- What it does: the tread of a drive wheel on an indoor robot that carries loads past people, on concrete.
- It sits on an aluminium band, 164 mm outside diameter and 50 mm wide. The band's outside can be shaped to suit the tread, up to 2 mm deep.
- The wheel's axis is 100 mm above the floor.
- Load: up to 2.3 kN on the wheel, often standing for hours.
- Drive and braking: up to 95 Nm, both ways.
- Speed: 2.1 m/s.
- The tread must not creep round the band or walk off it sideways when the robot spins on the spot.
- Tread and band are replaced as one.
- Yearly need: 1,000.

Axis height and band leave 18 mm of tread. An air tyre would change the ride height and could go flat under a load, so the tread is solid natural rubber. I take 80 Shore A, hard enough to stand for hours under 2.3 kN.

It is pressed and cured directly on the primed band. At 95 Nm the bond sees 1,160 N at its radius over π × 164 × 50 mm² of surface, which is only 0.045 MPa.

Spinning on the spot scrubs the tread sideways, and there I do not want to rely on the bond alone. Three ribs inside, 4 mm wide and 1.5 mm deep, fill grooves in the band and key the tread along the axis. They lie symmetrically about the middle.

The tread covers the band's full 50 mm. Its outer edges are rounded by 5 mm, so they do not tear at floor joints.

The model, in OpenSCAD:

```openscad
// Tyre.

$fn = 96;

WHEEL_R = 100;
WHEEL_W = 50;
WHEEL_FILLET = 5;
BAND_D = 164;
// key the tread to its band
BAND_GROOVES = [9, 23, 37];
BAND_GROOVE = [4, 1.5];
eps = 0.01;

// The rings that the tread fills in its band, in profile.
module band_grooves() {
    for (z = BAND_GROOVES)
        translate([BAND_D / 2 - BAND_GROOVE[1], z])
            square([BAND_GROOVE[1] + eps, BAND_GROOVE[0]]);
}

module tread() {
    difference() {
        offset(r = WHEEL_FILLET) offset(delta = -WHEEL_FILLET)
            square([WHEEL_R, WHEEL_W]);
        translate([-eps, -eps])
            square([BAND_D / 2 + eps, WHEEL_W + 2 * eps]);
    }
}

rotate_extrude($fn = 360) {
    tread();
    band_grooves();
}
```
